A side table's drawer must not fall out when it is yanked, yet housekeeping must be able to remove it without tools. A small catch that turns on the outside of the drawer's back does both. It has to return to its working position by itself.

- Datum: the upper edge of the back. The catch turns on a 3 mm countersunk screw, 13 mm below it.
- It runs against a block 30 mm wide under the table's top. The block's underside is 1 mm above the datum, and the top is 11 mm above.
- The drawer can rise 1 mm.
- Turned aside, the catch must pass under the block.
- A cross rail that the drawer is drawn out over lies 43 mm below the datum.
- With the drawer shut, 8 mm is free behind the back.
- The jerk is 150 N, pushing the catch away from the back. The back is 35 mm high.
- A finger reaches it from below.
- 200 a year.

Gravity does the returning: the catch is a small pendulum, with a wide bob below its screw and a narrow nose above. The bob has a radius of 12 mm and the nose 6, which puts the centre of mass 3.6 mm below the screw. No spring is needed.

The nose ends 20 mm above the screw, so it overlaps the block by 6 mm and stays clear of the top. Turned a quarter, the bob reaches only 12 mm above the screw, 1 mm under the back's edge, and passes the block. Hanging, it ends 36 mm below the datum, clear of the cross rail and easy to find with a finger.

At 6 mm thick, with the screw's head sunk, it fits the 8 mm behind the drawer. The jerk bends it across the screw hole: 150 x 17 / 97 mm³ = 26 MPa, a little more with the countersink. Maple takes that with its grain lengthwise. It is routed from offcuts and waxed so that it swings freely.

The part in CadQuery (millimetres):

```python
"""Turn button. It hangs free on its screw, and the heavy bob keeps its nose up. A finger from under the table swings it aside.
The origin is at the screw, 13 mm below the upper edge of the drawer's back. y points up, and the face on z = 0 lies toward the back."""

from math import sqrt
import cadquery as cq

BUTTON_T = 6
NOSE_R, NOSE_AT, BOB_R, BOB_AT = 6, 14, 12, 11  # the button's ends, above and below its screw
BUTTON_SCREW = (3, 16, 3.2, 2.1)

lean = (BOB_R - NOSE_R) / (NOSE_AT + BOB_AT)
normal = cq.Vector(sqrt(1 - lean ** 2), lean)
nose, bob = cq.Vector(0, NOSE_AT) + normal * NOSE_R, cq.Vector(0, -BOB_AT) + normal * BOB_R
button = (
    cq.Workplane("XY")
    .moveTo(-nose.x, nose.y)
    .threePointArc((0, NOSE_AT + NOSE_R), (nose.x, nose.y))
    .lineTo(bob.x, bob.y)
    .threePointArc((0, -BOB_AT - BOB_R), (-bob.x, bob.y))
    .close()
    .extrude(BUTTON_T)
    .faces(">Z")
    .workplane(origin=(0, 0, BUTTON_T))
    .cskHole(BUTTON_SCREW[2], 2 * BUTTON_SCREW[0], 90)
)

result = button
```
